Design the link that turns a crank's rotation into the stroke of an air pump's rod. The crank carries a track roller, 32 mm in diameter and 15 wide, on a 14 mm throw; at mid-stroke the rod's shoulder lies 33 mm from the crank's axis, in the roller's middle plane, and ends in an M10 x 1 stem 10 mm long. The link runs between two flanges 80 mm apart, centred on the crank's axis, with a bearing housing 10.5 mm from the roller's middle plane, and carries a 10 mm guide bush on its upper edge, held by an M4 screw; it passes 3.7 kN each way at 300 rpm.

The roller has to move 14 mm up and down in the link while pushing it both ways, which calls for a straight slot across the rod's axis. The slot is 32.06 mm wide, so the roller touches one flank at a time and can roll. It is 61 mm long, which leaves 0.5 mm beyond the roller at each end.

Rolling contact wears soft steel, so I use 450 HB wear plate, 15 mm thick to match the roller. It is laser-cut with stock left on, then slot and nose are milled.

The outline is 50 x 76 mm, 2 mm clear of each flange. The side bar behind the roller is 9 mm deep. Even as a freely supported beam, it sees 3,700 x 61 / 4 = 56 N m, or 280 MPa, which this steel bears easily.

The nose is 22 mm high, blended in with 6 mm radii, and tapped 11.5 mm deep, so the rod's shoulder seats before the stem bottoms.

The model, in CadQuery:

```python
"""Yoke. The slot runs along y; the rod screws into the nose, on -x, until its shoulder bears.

y points up, and x = y = 0 is the crank's axis at mid-stroke. z = 0 is the face away from the bearing housing,
7.5 mm from the roller's middle plane.
"""

import cadquery as cq

FINE = 1
STROKE = 28
STEM_D = 10
YOKE_T, YOKE_W, YOKE_H, YOKE_CORNER, YOKE_REACH, YOKE_NOSE, YOKE_TAP = 15, 50, 76, 18, 33, 22, 11.5
ROLLER_D = 32
YOKE_SLOT = ROLLER_D + 0.06
YOKE_SLOT_L = YOKE_SLOT + STROKE + 1

nose = (
    cq.Workplane("XY", origin=(-YOKE_REACH, 0, 0))
    .box(YOKE_REACH, YOKE_NOSE, YOKE_T, centered=(False, True, False))
)
slot = cq.Workplane("XY").slot2D(YOKE_SLOT_L, YOKE_SLOT, 90).extrude(YOKE_T)

yoke_end = cq.Workplane("YZ", origin=(-YOKE_REACH, 0, YOKE_T / 2))
tapped = yoke_end.circle(STEM_D / 2).extrude(YOKE_TAP)
pilot = yoke_end.circle((STEM_D - FINE) / 2).extrude(YOKE_TAP + 1.5 * FINE)

side_hole = cq.Workplane("XZ", origin=(0, YOKE_H / 2, YOKE_T / 2)).circle(2).extrude(YOKE_H / 2)

result = (
    cq.Workplane("XY")
    .box(YOKE_W, YOKE_H, YOKE_T, centered=(True, True, False))
    .edges("|Z")
    .fillet(YOKE_CORNER)
    .union(nose)
    .edges("|Z")
    .edges(
        cq.selectors.BoxSelector(
            (-YOKE_W / 2 - 1, -YOKE_NOSE / 2 - 1, 0),
            (-YOKE_W / 2 + 1, YOKE_NOSE / 2 + 1, YOKE_T),
        )
    )
    .fillet(6)
    .cut(slot)
    .cut(tapped)
    .cut(pilot)
    .cut(side_hole)
)
```
